- Insulates the front end of a servo motor's stator core and guides its coils while they are wound.
- Datum: the core's front face and axis.
- Core: 47 mm bore, twelve teeth 5.4 mm wide at 15 degrees and every 30, slots from 24.4 to 33.2 mm along the teeth with 2.6 mm openings. Four 1.6 mm holes lie on a 68.6 mm circle at 45 degrees and every quarter turn.
- Slot film, 0.25 mm thick, stands 1 mm out of the core.
- Coils: 0.75 mm enamelled wire under tension; end turns build 2.8 mm high near the bore and 4.4 mm near the yoke.
- A 46.1 mm rotor passes through. The housing leaves 71.4 mm in diameter and 6.6 mm in height.
- Surroundings: about 110 °C, later embedded in epoxy.
- Needed: 60,000 a year.

The coils need a stiff, insulating former that withstands 110 °C. Flame-retardant PBT with 30 % glass does that, and one moulding covers all twelve teeth.

- Each tooth gets an arm 1.3 mm thick, so it overlaps the film's 1 mm. Its upper edges are rounded to 1 mm, because wire under tension would be nicked on a sharp corner.
- The inner cheek is 4.6 mm high: arm plus end turns come to 4.1 mm there. The outer cheek is 5.9 mm for 5.7 mm. Both therefore hold the last layer and stay under the 6.6 mm limit.
- The outline repeats the core's bore and slot openings, which leaves the needle's way and the rotor's free.
- The outside is 70.7 mm, inside the housing's 71.4.
- Four pegs, 1.5 mm thick and 2.5 mm long, clock it on the core until the epoxy holds it.
- Cheeks have 0.6 degrees of draft.

CAD program (CadQuery, mm):

```python
"""Front bobbin."""

from math import cos, radians, sin, tan
import cadquery as cq

MOULD_DRAFT = 0.6
LEAD_IN = 0.3
SLOTS = 12
STATOR_BORE = 47
TOOTH_W, SHOE_BACK, SHOE_TIP, SLOT_OPENING, SLOT_END = 5.4, 24.4, 1, 2.6, 33.2
SLOT_R, SLOT_END_R, PUNCH_R = 0.5, 2, 0.25
SLOT_ANGLES = [k * 360 / SLOTS for k in range(SLOTS)]
TEETH = [angle + 180 / SLOTS for angle in SLOT_ANGLES]
BOBBIN_D, ARM_T, ARM_R, INNER_CHEEK_H, FRONT_CHEEK_H = 70.7, 1.3, 1, 4.6, 5.9
BOBBIN_PEG_D = 1.5
BOBBIN_PEG_H = 2.5
BOBBIN_PEG_CIRCLE = 68.6


def polar(r, angle):
    return r * cos(radians(angle)), r * sin(radians(angle))


def turned(point, angle):
    """A point, or a corner with its radius, turned about the axis."""
    x, y, *radius = point
    c, s = polar(1, angle)
    return (x * c - y * s, x * s + y * c, *radius)


def round_about(points, angles):
    return [turned(point, angle) for angle in angles for point in points]


def rounded_polygon(corners):
    """A face from corners (x, y, radius)."""
    outline = cq.Wire.makePolygon([cq.Vector(x, y, 0) for x, y, _ in corners], close=True)
    face = cq.Face.makeFromWires(outline)
    for radius in sorted({corner[2] for corner in corners} - {0}):
        spots = [cq.Vector(x, y, 0) for x, y, r in corners if r == radius]
        face = face.fillet2D(
            radius,
            [v for v in face.Vertices() if any((v.Center() - spot).Length < 1e-5 for spot in spots)],
        )
    return face


def drafted(face, amount, angle):
    """A prism on the face that narrows by the angle as it rises; it widens if it is negative."""
    return cq.Workplane(obj=cq.Solid.extrudeLinear(face, cq.Vector(0, 0, amount), angle))


def drafted_disc(radius, amount, angle):
    return cq.Workplane(obj=cq.Solid.makeCone(radius, radius - amount * tan(radians(angle)), amount))


def cut_around(body, tool, angles):
    for angle in angles:
        body = body.cut(tool.rotate((0, 0, 0), (0, 0, 1), angle))
    return body


def slot_corners():
    """The slot on +x, from one side of its opening round to the other."""
    half = [(STATOR_BORE / 2 - 1, SLOT_OPENING / 2, 0), (STATOR_BORE / 2 + SHOE_TIP, SLOT_OPENING / 2, PUNCH_R),
            *[turned((x, -TOOTH_W / 2, SLOT_R), TEETH[0]) for x in (SHOE_BACK, SLOT_END)]]
    return [*half, (SLOT_END / cos(radians(TEETH[0])), 0, SLOT_END_R), *[(x, -y, r) for x, y, r in half[::-1]]]


def bobbin_body(cheek_height):
    """An arm for each tooth's end between an inner and an outer cheek; z runs outward from the stack's face."""
    slot = rounded_polygon(slot_corners()[::-1])
    ring = cq.Workplane("XY").circle(BOBBIN_D / 2).circle(STATOR_BORE / 2).extrude(ARM_T)
    ring = cut_around(ring, drafted(slot, ARM_T, 0), SLOT_ANGLES)

    shoe_h = INNER_CHEEK_H - ARM_T
    shoes = (
        cq.Workplane("XY")
        .polygon(SLOTS, 2 * SHOE_BACK / cos(radians(180 / SLOTS)))
        .extrude(shoe_h, taper=MOULD_DRAFT)
        .cut(drafted_disc(STATOR_BORE / 2, shoe_h + 1, -MOULD_DRAFT))
    )
    shoes = cut_around(shoes, drafted(slot, shoe_h + 1, -MOULD_DRAFT), SLOT_ANGLES)

    rim_h = cheek_height - ARM_T
    opening = rounded_polygon(round_about([slot_corners()[4]], SLOT_ANGLES))
    rim = drafted_disc(BOBBIN_D / 2, rim_h, MOULD_DRAFT).cut(drafted(opening, rim_h + 1, -MOULD_DRAFT))

    return ring.union(shoes.translate((0, 0, ARM_T))).union(rim.translate((0, 0, ARM_T)))


cheek_height = FRONT_CHEEK_H

inner, outer = SHOE_BACK + SLOT_R, SLOT_END - SLOT_R
arm = (
    cq.Workplane("YZ", origin=(inner, 0, 0))
    .rect(TOOTH_W + 0.1, 2 * ARM_T + 0.1)
    .extrude(outer - inner)
    .edges("|X")
    .fillet(ARM_R)
)
arm_rounding = (
    cq.Workplane("YZ", origin=(inner, 0, 0))
    .center(0, ARM_T)
    .rect(TOOTH_W + 1, 2 * ARM_T)
    .extrude(outer - inner)
    .cut(arm)
)
pegs = (
    cq.Workplane("XY")
    .polarArray(BOBBIN_PEG_CIRCLE / 2, 45, 360, 4)
    .circle(BOBBIN_PEG_D / 2)
    .extrude(-BOBBIN_PEG_H)
)

bobbin = (
    cut_around(bobbin_body(cheek_height), arm_rounding, TEETH)
    .union(pegs)
    .faces("<Z")
    .edges()
    .chamfer(LEAD_IN)
)

result = bobbin
```
